A rubber track rocks under its leg, and this upright plate joins the rocking hub to the track's frame. Taking the rocking axis as datum, the hub is a 290 mm round that passes through. A box stub of 300 × 100 mm butts against the plate, centred 610 mm below. Two 8 mm ribs stand on the same face, 161 mm to each side, from the axis down to 672 mm. A fixed 70 mm bar, 205 mm below the axis, must stop the rocking at 10° each way and may press with 255 kN. Only 45 mm is free between the belt's edge and the leg. Stones and mud get in. Make 24 a year.

The stop bar sets the thickness. On 15 mm of plate, 255 kN over a 70 mm bar presses with 243 MPa, which S355 bears. The plate also leaves 15 mm clear on each side in the 45 mm space.

The stop itself is a curved slot in the plate, 73 mm wide on a 205 mm radius, whose ends meet the bar at 10° each way, so no separate buffers are needed. Between slot and hub there remain 23 mm of plate. The slot clears the bar by 1.5 mm above and below. The bearing's play and the weld fits of hub, journal and bar can shift it by 0.2 + 3 × 0.15 = 0.65 mm, which leaves 0.85 mm for grit. In a slot of 71 mm, with only 0.5 mm above and below, the bar could bind even when clean. The centres of the slot's round ends lie at 9.6°, because the bar runs 1.5 mm, or 0.4°, past them before it stops. A stone lodged ahead of the bar can still stop the rocking short, so the slot must be hosed out whenever the track is washed. The hub's hole is 290.3 mm, a slip fit for welding.

Below, the plate is 350 mm wide and ends at 672 mm, which leaves room for a weld all round the stub. Above the slot it widens to shoulders 800 mm across. Hole, slot and outline are cut in one laser run.

The model, in OpenSCAD:

```openscad
// Rocker plate.

$fn = 360;

WELD_GAP = 0.3;
ROCKER_HUB = [290, 256, 116];
ROCKER = [[-150, 220, 60], [150, 220, 60], [400, 10, 40], [400, -130, 40], [175, -480, 100], [175, -672, 10],
          [-175, -672, 10], [-175, -480, 100], [-400, -130, 40], [-400, 10, 40]];
ROCKER_T = 15;
ROCK = 10;
ROCK_STOP = [70, 35];
ROCK_STOP_R = 205;
ROCK_STOP_PLAY = 1.5;  // above and below the bar

function unit(v) = v / norm(v);
function xy(p) = [p[0], p[1]];

// Points along an arc about c.
function arc(c, r, start, sweep) =
    let (n = max(1, ceil($fn * abs(sweep) / 360)))
    [for (i = [0:n]) let (t = start + sweep * i / n) c + r * [cos(t), sin(t)]];

// The arc of radius r at corner p, between its neighbours before and after.
function corner(before, p, after, r) =
    let (
        a = unit(before - p),
        b = unit(after - p),
        half = acos(a * b) / 2,
        c = p + unit(a + b) * r / sin(half),
        d = p + a * r / tan(half) - c
    )
    arc(c, r, atan2(d[1], d[0]), sign(cross(b, a)) * (180 - 2 * half));

// Straights through the corners [x, y, radius], with an arc at each.
module outline(corners) {
    n = len(corners);
    polygon([
        for (k = [0:n - 1])
            each corner(xy(corners[(k + n - 1) % n]), xy(corners[k]), xy(corners[(k + 1) % n]), corners[k][2])
    ]);
}

// A slot with round ends along an arc about the origin.
module slot_arc(r, start, end, width) {
    polygon(concat(
        arc([0, 0], r + width / 2, start, end - start),
        arc([0, 0], r - width / 2, end, start - end)
    ));
    for (a = [start, end])
        rotate(a) translate([r, 0]) circle(d = width);
}

end = ROCK - ROCK_STOP_PLAY / ROCK_STOP_R * 180 / PI;  // the bar runs on by its play before it stops

linear_extrude(height = ROCKER_T, center = true)
    difference() {
        outline(ROCKER);
        circle(d = ROCKER_HUB[0] + WELD_GAP);
        slot_arc(ROCK_STOP_R, 270 - end, 270 + end, ROCK_STOP[0] + 2 * ROCK_STOP_PLAY);
    }
```
